A small air piston needs a soft stop at each end of its 4.6 mm stroke. One design should serve both places, which makes 4,000 a year.

Front place: on the piston's 11.9 mm hub, round a 5.96 mm rod, inside a magnet of 12 mm bore that stands 0.5 mm ahead of the hub. The magnet must never touch the stop face. Rear place: in a round pocket, 12 mm wide and 0.5 mm deep, in the end cap; a 5.2 mm screw head on the piston dips 0.15 mm into the stop's middle. At rest, both places need 1 mm between the hard faces, measured from the hub or the pocket's floor. The stop is glued to that hub or floor with rubber-toughened cyanoacrylate, while the metal is still free of grease.

The piston arrives at 50 mm/s, or faster if the user leaves his throttles open, and then presses with up to 140 N. Air must still reach the area inside the stop while the piston rests on it. Expect lithium grease and 0 to 80 °C.

Both places want the same 1 mm, so a flat ring cut from 1 mm sheet fits them. I use nitrile, which bears the grease and the temperature, at 90 Shore A so that it gives little and keeps the magnet off the stop face.

The outside is 11.5 mm. That clears the 12 mm magnet and pocket by 0.25 mm all round and leaves room to bulge. The 6.3 mm hole clears both the rod and the screw head. A 2 mm gap through one side lets air into the middle, so pressure also acts inside the ring at the start of a stroke. What remains is about 67 mm² of rubber, and 140 N presses it with 2.1 MPa.

A steel-rule die cuts rim, hole and gap in one stroke. Without a top or bottom, the ring cannot go in the wrong way round. How it stands up to unthrottled blows is to be tested.

The part in build123d (millimetres):

```python
"""Bumper."""

from build123d import *

BUMPER_D, BUMPER_HOLE, BUMPER_T = 11.5, 6.3, 1  # 90 Shore A, one at each end of the stroke
BUMPER_GAP = 2  # lets air into the bumper's middle while the piston rests on it

with BuildPart() as bumper:
    with BuildSketch():
        Circle(BUMPER_D / 2)
        Circle(BUMPER_HOLE / 2, mode=Mode.SUBTRACT)
        Rectangle(BUMPER_D, BUMPER_GAP, align=(Align.MIN, Align.CENTER), mode=Mode.SUBTRACT)
    extrude(amount=BUMPER_T)

result = bumper.part
```
